A plate reader's stage pushes this door open from inside, and a spring shuts it against room light. Heights run up the front wall, depths inward from it.
- Doorway: 139 mm wide, heights 107 to 195.5, with the top arched 4 mm higher; floor at depth 15. The door closes flush.
- It turns on a 3 mm pin at height 121, depth 8, and must open by at least 90°.
- Felt on the floor, 135 mm wide from height 123 to 169, stands 0.2 mm proud. It surrounds an opening 110 mm wide from 128 to 159.
- The carrier's nose, straight over 96 mm, pushes through that opening and slides along the door's back.
- A torsion spring, 15.4 long and 5.7 across, sits on the pin near the left end. Its legs are 0.7 mm wire: the left one slopes down at 20° to the wall and meets the doorway's floor at height 110, the right one presses on the back of the door's skin near the foot.
- A 4 × 2 mm magnet at height 180, close to the back, works a reed switch.
- The front is visible beside moulded PC-ABS. 800 a year.

The door must be 15 mm deep to be flush in front and reach the felt behind, but a solid moulding that thick would sink. So it is a 3 mm PC-ABS skin with a rim and ribs on its back, which is lacquered black against light.

The side rims and two cross ribs, at heights 126 and 165, press on the felt all round the opening. Two upright ribs 94 mm apart fall within the nose's straight 96 mm, so the carrier rides on them and not on the skin. The spring fits between the left one and the rim.

The foot ends at height 115. Its rear corner would lie 9.2 mm from the pin, with the doorway's floor only 7 mm away, so it is bevelled. The door then swings to about 100°, where its lower front edge meets the floor. A plain foot would fall short of the 90° needed: it would meet the spring's left leg at about 76°, and at 90° would lie 1.8 mm into the wire. So the foot has a notch for that leg, right through the skin, 3 mm wide beside the left rim and 4 mm high. At 100° its top still clears the wire by 1 mm. It ends below the lower cross rib, outside the seal, so it lets no light into the opening.

At 133.6 mm wide it leaves 2.7 mm on each side for spacers. The pin's holes are 3.2 mm, drilled in line. A cored boss holds the magnet 0.6 mm from the back.

CAD program (FreeCAD, mm):

```python
"""Plate door.

x runs across from the machine's middle, y is the height up the front wall,
and z points out of the wall, so depths are negative.
"""

import math
import FreeCAD as App
import Part
from FreeCAD import Vector

WIDTH = 390
SKIN = 3
DOOR_X = 29
DOORWAY_W = 139
LINTEL = 195.5
ARCH = 4
DOOR_FOOT = 115
DOOR_DEPTH = 15
DOOR_GAP = 2.7
DOOR_ROUND = 1.2
PIN_Z, PIN_IN, PIN_D, RIB_PITCH = 121, 8, 3, 94  # hinge pin and ribs of the plate door
FELT_Z = (123, 169)
DOOR_MAGNET_Z = 180
NOTCH_W, NOTCH_H = 3, 4  # in the foot, for the spring's left leg


def tan(degrees):
    return math.tan(math.radians(degrees))


def pair(pitch, x=0, y=0):
    return [(x - pitch / 2, y), (x + pitch / 2, y)]


def holes(solid, places, d, depth, into):
    return solid.cut([Part.makeCylinder(d / 2, depth, p, into) for p in places])


def bosses(solid, places, d, height, pilot, depth):
    """Drafted, cored bosses; each place is the middle of a boss's free end."""
    solid = solid.fuse([Part.makeCone(d / 2, d / 2 + height * tan(1), height, p) for p in places])
    solid = solid.removeSplitter()
    return solid.cut([Part.makeCone(pilot / 2, pilot / 2 - depth * tan(0.5), depth, p) for p in places])


def arched(width, foot, top, radius, z, inset=0):
    """Wire of the arched outline at level z, moved inwards by inset."""
    half = width / 2
    arch_radius = (half**2 + ARCH**2) / (2 * ARCH)
    arch_y = top + ARCH - arch_radius
    x = half - radius
    low = foot + radius
    high = arch_y + math.sqrt((arch_radius - radius) ** 2 - x**2)
    lean = math.degrees(math.atan2(high - arch_y, x))
    r = radius - inset

    corners = []
    for cx, cy, start, end in (
        (DOOR_X + x, low, -90, 0),
        (DOOR_X + x, high, 0, lean),
        (DOOR_X - x, high, 180 - lean, 180),
        (DOOR_X - x, low, 180, 270),
    ):
        angles = [math.radians(a) for a in (start, (start + end) / 2, end)]
        corners.append([Vector(cx + r * math.cos(a), cy + r * math.sin(a), z) for a in angles])
    a, b, c, d = corners
    crown = Vector(DOOR_X, top + ARCH - inset, z)
    curves = [
        Part.Arc(*a),
        Part.LineSegment(a[2], b[0]),
        Part.Arc(*b),
        Part.Arc(b[2], crown, c[0]),
        Part.Arc(*c),
        Part.LineSegment(c[2], d[0]),
        Part.Arc(*d),
        Part.LineSegment(d[2], a[0]),
    ]
    return Part.Wire([curve.toShape() for curve in curves])


drilled = True

width, top = DOORWAY_W - 2 * DOOR_GAP, LINTEL - 1.6
outline = arched(width, DOOR_FOOT, top, 3, -DOOR_ROUND)
door = Part.Face(outline).extrude(Vector(0, 0, DOOR_ROUND))
door = door.makeFillet(DOOR_ROUND - 0.1, [e for e in door.Edges if abs(e.CenterOfMass.z) < 1e-4])
back = arched(width, DOOR_FOOT, top, 3, -DOOR_DEPTH, (DOOR_DEPTH - DOOR_ROUND) * tan(1))
door = door.fuse(Part.makeLoft([outline, back], True, True)).removeSplitter()

# leaves the rim and cross ribs that seal, and two ribs for the carrier to ride on
draft = (DOOR_DEPTH - SKIN) * tan(0.6)
pocket_size = (width - 4.4, DOOR_FOOT - 5, top - 2.2, 1)
pockets = Part.makeLoft(
    [arched(*pocket_size, -DOOR_DEPTH), arched(*pocket_size, -SKIN, draft)], True, True
)
section = [
    (-0.8, -DOOR_DEPTH),
    (0.8, -DOOR_DEPTH),
    (0.8 + draft, -SKIN),
    (-0.8 - draft, -SKIN),
    (-0.8, -DOOR_DEPTH),
]
ribs = []
for y in (FELT_Z[0] + 3, FELT_Z[1] - 4):
    profile = Part.makePolygon([Vector(DOOR_X - width / 2, y + s, z) for s, z in section])
    ribs.append(Part.Face(profile).extrude(Vector(width, 0, 0)))
for x, y in pair(RIB_PITCH, DOOR_X, PIN_Z + 5):
    profile = Part.makePolygon([Vector(x + s, y - top / 2, z) for s, z in section])
    ribs.append(Part.Face(profile).extrude(Vector(0, top, 0)))
door = door.cut(pockets.cut(ribs))

magnet = [Vector(DOOR_X, DOOR_MAGNET_Z, 0.5 - DOOR_DEPTH)]
door = bosses(door, magnet, 6.5, DOOR_DEPTH - SKIN, 3.2, DOOR_DEPTH - SKIN - 0.5)
door = holes(door, magnet, 4.1, 2.1, Vector(0, 0, 1))

# room to swing
swing = Part.makePolygon([
    Vector(-WIDTH, DOOR_FOOT - 1, -9),
    Vector(-WIDTH, DOOR_FOOT - 1, -DOOR_DEPTH),
    Vector(-WIDTH, PIN_Z + 0.5, -DOOR_DEPTH),
    Vector(-WIDTH, DOOR_FOOT - 1, -9),
])
door = door.cut(Part.Face(swing).extrude(Vector(2 * WIDTH, 0, 0)))

# notch that lets the spring's left leg through the skin; it carries on the left rim's draft
rim = DOOR_X - pocket_size[0] / 2 + draft
notch = []
for z, inset in ((-SKIN, 0), (1, (SKIN + 1) * tan(0.6))):
    x0, x1 = rim + inset, rim + NOTCH_W - inset
    y0, y1 = DOOR_FOOT - 1, DOOR_FOOT + NOTCH_H - inset
    corners = [(x0, y0), (x1, y0), (x1, y1), (x0, y1), (x0, y0)]
    notch.append(Part.makePolygon([Vector(x, y, z) for x, y in corners]))
door = door.cut(Part.makeLoft(notch, True, True))
if drilled:
    door = holes(door, [Vector(DOOR_X + width / 2, PIN_Z, -PIN_IN)], PIN_D + 0.2, width, Vector(-1, 0, 0))

result = door.removeSplitter()
Part.show(result)
```
